- Closes the battery bay under a robot vacuum. The owner opens it with an ordinary screwdriver.
- Datum: middle of the bay, on the robot's underside; z into the robot.
- Rebate in the pan: 24 x 74.4 mm, corners 4.5, 1.6 deep, round a 19.6 x 70 opening. A round-ended lobe, 8 wide, extends it to y = 44 at x = -5.
- At (-5, 40) the pan has a 7.2 mm recess up to z = 3.8, then a 1.8 pilot hole 5.5 deep.
- At the other end a window, 9 wide, runs from y = -37.2 to -41.2. Beyond it the pan's floor is 1.6 thick, with free space above.
- The cell is 18.4 across and 68 long, with its lowest line at z = 2.8. It weighs 38 g and rests on a foam cushion 12 wide.
- The floor is 5 mm away; nothing may stand out below.
- 200,000 are needed yearly.

The door is an ABS moulding, 1.6 mm thick, so it fills the rebate flush, with 0.2 mm of play round its edge.

One screw is enough if the other end hooks in. An 8 mm wide tab passes up through the window and reaches 1.4 mm over the pan's floor. The door goes in tilted, tab first, and swings shut. The mould parts at the door's inner face, level with the underside of the hook, so the tab forms without a side core. The slant below the hook keeps the tab clear of the window's edge while the door is tilted.

At the lobe, a 6.8 mm post fills the recess and meets the pan at z = 3.8. The head of a 2.2 mm screw sits in a pocket inside it, about 0.4 mm above the underside, so it cannot scratch the floor.

The foam pushes on the middle of a long, thin plate. Two ribs, 64 mm long and 4.5 mm high, stiffen it. They stand 8 mm off the centreline, where the round cell curves away and leaves them room, and the cushion lies between them.

CAD program (CadQuery, mm):

```python
"""Battery door, drawn in the robot's coordinates: the brief's datum lies at (-83, -14, 5), with the axes parallel."""

import cadquery as cq

DRAFT = 1
WALL, THIN = 1.6, 1.2
PLAY = 0.2
SMALL_CLEAR = 2.6
SMALL_HEAD_ROOM = 4.8
UNDERSIDE = 5
FLOOR = UNDERSIDE + WALL
BAY_AT = (-83, -14)
BAY = (19.6, 70)
BAY_LEDGE = 2.2
DOOR_SCREW_AT = (-88, 26)
DOOR_TAB_W = 8
DOOR_TAB_L = 4

DOOR = (BAY[0] + 2 * BAY_LEDGE, BAY[1] + 2 * BAY_LEDGE)
DOOR_END_Y = BAY_AT[1] - DOOR[1] / 2


def post(at, d, z0, z1):
    """A round boss or hole, d across, from z0 up to z1."""
    return cq.Workplane(origin=(*at, z0)).circle(d / 2).extrude(z1 - z0)


def make_battery_door():
    tab_end = DOOR_END_Y - DOOR_TAB_L + PLAY
    door = (
        cq.Workplane(origin=(*BAY_AT, UNDERSIDE))
        .rect(DOOR[0] - 2 * PLAY, DOOR[1] - 2 * PLAY)
        .extrude(WALL)
        .edges("|Z")
        .fillet(4.5 - PLAY)
    )
    ear_w = 8 - 2 * PLAY
    ear = (
        cq.Workplane(origin=(DOOR_SCREW_AT[0], DOOR_SCREW_AT[1] - 4, UNDERSIDE))
        .slot2D(8 + ear_w, ear_w, 90)
        .extrude(WALL)
    )
    door = door.union(ear)

    # a tab that hooks over the pan's floor
    tab = [
        (DOOR_END_Y + 1, UNDERSIDE),
        (DOOR_END_Y + 1, FLOOR),
        (tab_end + 2.2, FLOOR),
        (tab_end + 1.2, FLOOR + THIN),
        (tab_end - WALL, FLOOR + THIN),
        (tab_end - WALL, FLOOR),
        (tab_end, FLOOR),
        (tab_end + 1.2, UNDERSIDE),
    ]
    door = door.union(
        cq.Workplane("YZ", origin=(BAY_AT[0], 0, 0))
        .polyline(tab)
        .close()
        .extrude(DOOR_TAB_W / 2, both=True)
    )

    # two ribs beside the cell, which stiffen the door against the pad
    rib = cq.Sketch().rect(THIN, BAY[1] - 6).vertices().fillet(0.5)
    for side in (-1, 1):
        door = door.union(
            cq.Workplane(origin=(BAY_AT[0] + side * 8, BAY_AT[1], FLOOR))
            .placeSketch(rib)
            .extrude(4.5, taper=DRAFT)
        )

    # a sunk seat for the screw
    return (
        door.union(post(DOOR_SCREW_AT, 6.8, FLOOR, FLOOR + 2.2))
        .cut(post(DOOR_SCREW_AT, SMALL_HEAD_ROOM, UNDERSIDE, FLOOR + 0.6))
        .cut(post(DOOR_SCREW_AT, SMALL_CLEAR, FLOOR, FLOOR + 2.2))
    )


result = make_battery_door()
```
